A telescopic strut props the tilting plate of a gym machine. The outer tube is settled; design the sliding one. Distances run along the strut from its lower pivot.

- Outer: 45 mm square, 2 mm wall, ending at 248 mm, with a plastic liner for a 35 mm square slider. The liner's lip ends at 251.
- A spring-loaded 11.9 mm pin enters from one side at 182 mm, through one wall only.
- Upper pivot: a welded sleeve, 24 mm across and 54 long. It must lock at 369.6 mm and at four shorter settings, down to about 265.
- Beyond that pivot a plate lies aslant to the strut, 30 mm from the pivot's centre at its nearest. The tube's corners, with the 3 mm lip of its end plug, must stay within that radius.
- An M8 screw at 188 mm, on a face next to the pin's, must keep the tubes from coming apart.
- Load: 5.5 kN of compression. Damp rooms; 500 a year.

The liner calls for 35 mm square tube, and a 2 mm wall in S355 is enough: the pin presses on one wall with 5,500 / (11.9 × 2) = 231 MPa, below the yield of 355.

The tube is 240.6 mm long. At the longest setting its lower end stands at 150 mm, so 98 mm still overlap the outer tube. Five 13 mm holes at 26 mm pitch, in one wall, give the settings from 369.6 down to 265.6 mm. The extra millimetre lets the pin drop in easily.

A 9 mm slot in the neighbouring face runs past the limit screw. Its lower end stops the tube 20 mm beyond the longest setting, so the strut can't come apart while the pin is out. The top has a 24.2 mm cross hole for the sleeve, with 21 mm of tube beyond its centre; with the plug's lip, the corners reach √(24² + 17.5²) = 29.7 mm from there, just inside the 30. Sawing, drilling and slotting make it; powder coat follows welding.

The model, in CadQuery:

```python
"""Strut inner.

z runs up the tube from its lower end, which stands 150 mm from the lower pivot
at the longest setting. The pin enters from +x, the limit screw from +y.
"""

from math import cos, radians, sin
import cadquery as cq

SIDE = 45
WALL = 2
INNER = (35, 35, WALL)
HALF = SIDE / 2
PLATE = 5
WELD_PLAY = 0.2
SHOE_WALL = 5
BASE_TOP = SHOE_WALL + SIDE
HINGE_Y = 404
TILT = 54.5
PLATFORM_FACE = 20
SKIN = 3
SLEEVE_D = 24
HINGE_Z = BASE_TOP + SLEEVE_D / 2
DECK_W = PLATFORM_FACE - SKIN
STRUT_U = 488
CLEVIS_H = 35
OUTER_TOP = 248
INNER_END = 150
INNER_ABOVE = 21
STRUT_PIN = 182
STRUT_PITCH = 26
STRUT_HOLES = 5
LINER_LIP = 3
LIMIT_AT, LIMIT_SLOT = 188, 9  # a screw runs in a slot at the back and keeps the strut together
LOCK_HOLE = 13


def polar(length, angle):
    return length * cos(radians(angle)), length * sin(radians(angle))


W = cq.Vector(0, *polar(1, 90 - TILT))
PLATFORM = cq.Plane(origin=(0, HINGE_Y, HINGE_Z), xDir=(-1, 0, 0), normal=W)
STRUT_FOOT = cq.Vector(0, HALF, BASE_TOP + CLEVIS_H)
STRUT_HEAD = PLATFORM.toWorldCoords((0, STRUT_U, DECK_W - PLATE - CLEVIS_H))
STRUT_L = (STRUT_HEAD - STRUT_FOOT).Length
SHORT, LONG = OUTER_TOP + LINER_LIP + SLEEVE_D / 2 - STRUT_L, 20


def stock(section, length):
    """Box section along z."""
    w, h, wall = section
    bore = (
        cq.Workplane("XY")
        .box(w - 2 * wall, h - 2 * wall, length, centered=(True, True, False))
        .edges("|Z")
        .fillet(wall)
    )
    return (
        cq.Workplane("XY")
        .box(w, h, length, centered=(True, True, False))
        .edges("|Z")
        .fillet(2 * wall)
        .cut(bore)
    )


SLOT_ENDS = LIMIT_AT - INNER_END - LONG + (LIMIT_SLOT - 8) / 2, round(LIMIT_AT - INNER_END - SHORT) + 2

sleeve_hole = (
    cq.Workplane("YZ", origin=(0, 0, STRUT_L - INNER_END))
    .circle((SLEEVE_D + WELD_PLAY) / 2)
    .extrude(INNER[0], both=True)
)
lock_holes = (
    cq.Workplane("YZ", origin=(INNER[0] / 2, 0, 0))
    .pushPoints([(0, STRUT_PIN - INNER_END + i * STRUT_PITCH) for i in range(STRUT_HOLES)])
    .circle(LOCK_HOLE / 2)
    .extrude(-2 * WALL)
)
limit_slot = (
    cq.Workplane("XZ", origin=(0, INNER[1] / 2, sum(SLOT_ENDS) / 2))
    .slot2D(SLOT_ENDS[1] - SLOT_ENDS[0] + LIMIT_SLOT, LIMIT_SLOT, 90)
    .extrude(2 * WALL)
)

result = (
    stock(INNER, STRUT_L + INNER_ABOVE - INNER_END)
    .cut(sleeve_hole)
    .cut(lock_holes)
    .cut(limit_slot)
)
```
